This is the structural middle of a micro servo, 23 x 11.8 mm in plan, between covers at z = 0 and z = 11.3 mm; x runs from its centre. From below it holds a motor (10 mm across, 8 over flats, corners rounded to 0.5 mm, 3.98 mm pilot) at x = 4.65 with its face at z = 8.4, and a potentiometer (8.4 mm, 7.6 over flats) at x = -6 with its top at z = 7.0. Above, it holds a 6 x 2.3 mm bearing at x = -6, top at z = 10.1, loaded with 42 N, and a 1 mm gear pin at x = -0.45.

A 0.8 mm pin needs support at z = 12.85 on the motor's axis, above a 2.94 mm pinion ending at z = 11.1. An 8.34 mm wheel on the gear pin meshes with that pinion at z = 10.3 to 11.0. A wheel with a 5 mm hollow turns round the support. Four 1 mm screws pass at (±9.7, ±4.1), and 0.5 mm cord seals both seams. The motor gives off about 0.5 W; 20,000 a year.

Heat and gear position decide the material: 6061-T6 aluminium, milled in two set-ups and anodised. The bearing seat and both pin seats are cut together from above, because their spacing sets the meshes.

The pin over the motor stands on a 4.6 mm hood, which leaves 0.2 mm all round inside the turning wheel. A 3.2 mm bore clears the motor's pinion. The hood is hollowed on one side, 0.12 mm clear of the 8.34 mm wheel, so that the wheel can reach the pinion. Between the bore's roof and the pin's seat, 0.35 mm of metal remains.

The motor's pocket surrounds the can for 3.8 mm and has 0.08 mm play per side for adhesive. At the can's four corners, though, the 1.6 mm radius used elsewhere in the case would leave only 0.01 mm, and a can slightly over size would jam there. This pocket's corners therefore have a 1 mm radius, from a 2 mm cutter, which leaves 0.05 mm. A 4 mm seat centres its pilot. The potentiometer has a similar flatted pocket. At each seam a 0.43 mm step sets the cord's squeeze, and an upper lip locates the cover.

The model, in CadQuery:

```python
"""Middle case. Origin in the middle of the lower seam. The gear deck is part of it."""

import math
import cadquery as cq

CASE_L, CASE_W, CASE_R = 23, 11.8, 1
LOWER_SEAM = 6.4
UPPER_SEAM = 17.7
WALL = 1
LIP_H = 0.8
SEAT_PLAY = 0.03
LEAD_IN = 0.2
CORNER_CUT = 2.85  # the rooms' corners are cut off to pass the screws
SCREW_X = 9.7
SCREW_Y = 4.1
SCREW_HOLE = 1.1
SCREWS = [(sx * SCREW_X, sy * SCREW_Y) for sx in (-1, 1) for sy in (-1, 1)]
SEAL_LAND, SEAL_RIM, SEAL_DEPTH = 0.4, WALL + SEAT_PLAY, 0.43  # a seam ring's groove lies between a land outside and a rim that walls the screws off
SCREW_BOSS_CUT = 3.3
GEAR_GAP = 0.12
DECK_TOP, DECK_T, SHELF_Z, WELL_WALL = 16.5, 1.7, 11, 1.5
DECK_UNDER = DECK_TOP - DECK_T
POCKET_R, POCKET_PLAY, CHAMBER_CUT, DECK_HOLE = 1.6, 0.08, 3.2, 4.8
MOTOR_POCKET_R = 1  # POCKET_R would leave the corners of the motor's can only 0.01 of play
HOOD_D, HOOD_BORE, HOOD_ROOF, HOOD_TOP = 4.6, 3.2, 17.7, 19.25  # it arches over the motor's pinion and carries the second gear's pin
STAGES = [(0.3, 7, 27, 0.04), (0.3, 7, 27, 0.03), (0.3, 7, 27, 0.025), (0.3, 8, 29, 0.015)]
SHIFT = 0.6
TOPPING = 0.2
CENTRES = [m * (z1 + z2) / 2 for m, z1, z2, _ in STAGES]
OUT_X = -6
PIN_X = OUT_X + CENTRES[3]
MOTOR_X = PIN_X + CENTRES[0]
PIN_D = 1
SECOND_PIN_D = 0.8
PIN_SEAT = 1.2
LOWER_BEARING = (2, 6, 2.3)
LOWER_SEAT_D = 6.02
MOTOR_D = 10
MOTOR_FLATS = 8
PILOT_SEAT_D = 4
PILOT_SEAT_H = 0.7
POT_D = 8.4
POT_FLATS = 7.6
POT_H = 2.4
POT_TOP = SHELF_Z + POT_H
POCKETS = [(MOTOR_X, MOTOR_D, MOTOR_FLATS, MOTOR_POCKET_R, DECK_UNDER), (OUT_X, POT_D, POT_FLATS, POCKET_R, POT_TOP)]


def level(z):
    return cq.Workplane("XY", origin=(0, 0, z))


def case_outline(inset=0.0, radius=CASE_R):
    return cq.Sketch().rect(CASE_L - 2 * inset, CASE_W - 2 * inset).vertices().fillet(radius)


def seal_outline(inset):
    """Runs round the four screws."""
    return case_outline(inset, CASE_L / 2 - SCREW_X - inset)


def room_corners(inset, cut=CORNER_CUT):
    """An octagon that passes inside the four screws."""
    x, y = CASE_L / 2 - inset, CASE_W / 2 - inset
    cut -= (inset - WALL) * (2 - math.sqrt(2))
    return [(x, cut - y), (x, y - cut), (x - cut, y), (cut - x, y), (-x, y - cut), (-x, cut - y), (cut - x, -y), (x - cut, -y)]


def room_outline(inset, radius=POCKET_R, cut=CORNER_CUT):
    corners = room_corners(inset, cut)
    return cq.Sketch().polygon(corners + corners[:1]).vertices().fillet(radius)


def pocket(x, diameter, flats, radius, height):
    """A circle with two flats, which face along y."""
    r, y = diameter / 2 + POCKET_PLAY, flats / 2 + POCKET_PLAY
    half = math.sqrt(r**2 - y**2)
    return (
        level(0)
        .center(x, 0)
        .moveTo(-half, -y)
        .lineTo(half, -y)
        .threePointArc((r, 0), (half, y))
        .lineTo(-half, y)
        .threePointArc((-r, 0), (-half, -y))
        .close()
        .extrude(height)
        .edges("|Z")
        .fillet(radius)
    )


def tip_d(module, teeth, shift):
    """Pinions are topped, so that their shifted teeth keep a land."""
    return module * (teeth + 2 + 2 * shift - (2 * TOPPING if shift > 0 else 0))


def wheel_d(stage):
    return tip_d(STAGES[stage][0], STAGES[stage][2], -SHIFT)


def hood_body(z, height):
    """Hollowed on one side, where the first wheel reaches in to the motor's pinion."""
    wheel = level(z).center(PIN_X, 0).circle(wheel_d(0) / 2 + GEAR_GAP).extrude(height)
    return level(z).center(MOTOR_X, 0).circle(HOOD_D / 2).extrude(height).cut(wheel)


seam, deck, roof, shelf, hood = (z - LOWER_SEAM for z in (UPPER_SEAM, DECK_TOP, DECK_UNDER, SHELF_Z, HOOD_TOP))
case = level(0).placeSketch(case_outline()).extrude(seam)

# From above: rim of the seam ring, the cover's lip, and the gear well with the hood standing in it
lip = (
    level(seam)
    .placeSketch(room_outline(WALL + SEAT_PLAY, cut=SCREW_BOSS_CUT))
    .extrude(LIP_H)
    .faces(">Z")
    .edges()
    .chamfer(LEAD_IN)
)
case = (
    case.union(level(seam).placeSketch(seal_outline(SEAL_RIM)).extrude(SEAL_DEPTH))
    .union(lip)
    .cut(level(deck).placeSketch(room_outline(WELL_WALL, cut=SCREW_BOSS_CUT)).extrude(hood - deck))
    .union(hood_body(deck, hood - deck))
)

# Seats of the lower bearing and both pins
case = (
    case.copyWorkplane(level(deck))
    .pushPoints([(OUT_X, 0)])
    .cboreHole(DECK_HOLE, LOWER_SEAT_D, LOWER_BEARING[2])
    .edges(cq.selectors.NearestToPointSelector((OUT_X, 0, deck)))
    .chamfer(LEAD_IN)
    .copyWorkplane(level(deck))
    .pushPoints([(PIN_X, 0)])
    .hole(PIN_D, PIN_SEAT)
    .copyWorkplane(level(hood))
    .pushPoints([(MOTOR_X, 0)])
    .hole(SECOND_PIN_D, PIN_SEAT)
)

# From below: rebate of the seam ring, chamber, keyed pockets, the motor's pilot and pinion, screw holes
case = case.cut(level(0).placeSketch(seal_outline(SEAL_LAND)).extrude(SEAL_DEPTH))
case = case.cut(level(0).placeSketch(room_outline(WALL, cut=CHAMBER_CUT)).extrude(shelf))
for x, diameter, flats, radius, top in POCKETS:
    case = case.cut(pocket(x, diameter, flats, radius, top - LOWER_SEAM))
case = (
    case.cut(level(roof).center(MOTOR_X, 0).circle(PILOT_SEAT_D / 2).extrude(PILOT_SEAT_H))
    .cut(level(roof).center(MOTOR_X, 0).circle(HOOD_BORE / 2).extrude(HOOD_ROOF - DECK_UNDER))
    .copyWorkplane(level(hood))
    .pushPoints(SCREWS)
    .hole(SCREW_HOLE)
)

result = case
```
